A small worm gearbox is bored right through, and its rear end has to be shut to keep grease in and dust out.

- Opening: an M16 x 1 thread, 6 mm long, in a flat machined face of cast aluminium.
- Directly behind the thread sit a 22 mm ball bearing and the end of the turning worm, both 6 mm below that face. The closure must not touch them. The bearing has its own shoulder, so no thrust arrives here.
- Counterbores for screw heads begin 15 mm from the opening's centre.
- Filling: soft worm-gear grease at low pressure. The gearbox runs warm, in a laboratory.
- It comes out only when the gearbox is overhauled, with a hand tool, and has to go back into the same thread.
- Quantity: 30 a year, six to a machine.

With no thrust to carry, the piece needs only a good thread and a flat face. Brass C360 turns cleanly and does not seize in an aluminium thread that is opened again years later.

Its threaded end is 5.5 mm long, 0.5 mm short of the bearing and the worm. A relief of 14.4 mm diameter under the flange lets the flange pull down flat on the housing. The flange is 24 mm across and 2 mm thick. It covers the thread's mouth and stays 3 mm clear of the screws' counterbores.

The flange is too thin for spanner flats, so two 3 mm holes, 15 mm apart and 1.5 mm deep, take a pin spanner. They are sunk on the mill after turning, with a 3 mm centre-cutting end mill: its flat end leaves 0.5 mm of flange, where a drill's 0.9 mm point would break through. The centre has a shallow 6 mm dimple.

CAD program (FreeCAD, mm):

```python
"""Worm plug."""

import math
import FreeCAD as App
import Part
from FreeCAD import Vector

RELIEF = 1.6
LEAD_IN = 0.5  # chamfer of the flange's outer edge
PLUG_D, PLUG_T, PLUG_M, PLUG_L = 24, 2, 16, 5.5
PLUG_PINS, PLUG_PIN_D, PLUG_PIN_DEEP, PLUG_DIMPLE = 15, 3, 1.5, 6


def sin(degrees):
    return math.sin(math.radians(degrees))


def cos(degrees):
    return math.cos(math.radians(degrees))


def polar(radius, angles):
    return [(radius * cos(a), radius * sin(a)) for a in angles]


def circle_of(diameter, count, start=0):
    return polar(diameter / 2, [start + 360 * k / count for k in range(count)])


C = LEAD_IN
PLUG = [(0, -PLUG_L), (PLUG_M, -PLUG_L, 0.7), (PLUG_M, -1.5), (PLUG_M - RELIEF, -1.5), (PLUG_M - RELIEF, 0), (PLUG_D, 0), (PLUG_D, PLUG_T, C), (0, PLUG_T)]


def corners(profile):
    """A half section as (radius, z), with its chamfers cut."""
    plain, out = [Vector(p[0] / 2, 0, p[1]) for p in profile], []
    for k, (p, here) in enumerate(zip(profile, plain)):
        sides = (plain[k - 1], plain[(k + 1) % len(plain)])
        out += [here + (q - here).normalize() * p[2] for q in sides] if len(p) > 2 else [here]
    return out


def half_section(profile):
    points = corners(profile)
    return Part.Face(Part.makePolygon(points + points[:1]))


def hole(x, y, z, radius, depth):
    return Part.makeCylinder(radius, depth, Vector(x, y, z - depth))


plug = half_section(PLUG).revolve(Vector(0, 0, 0), Vector(0, 0, 1), 360)
for x, y in circle_of(PLUG_PINS, 2):
    plug = plug.cut(hole(x, y, PLUG_T, PLUG_PIN_D / 2, PLUG_PIN_DEEP))  # for a pin spanner
plug = plug.cut(hole(0, 0, PLUG_T, PLUG_DIMPLE / 2, 1))

result = plug
Part.show(result)
```
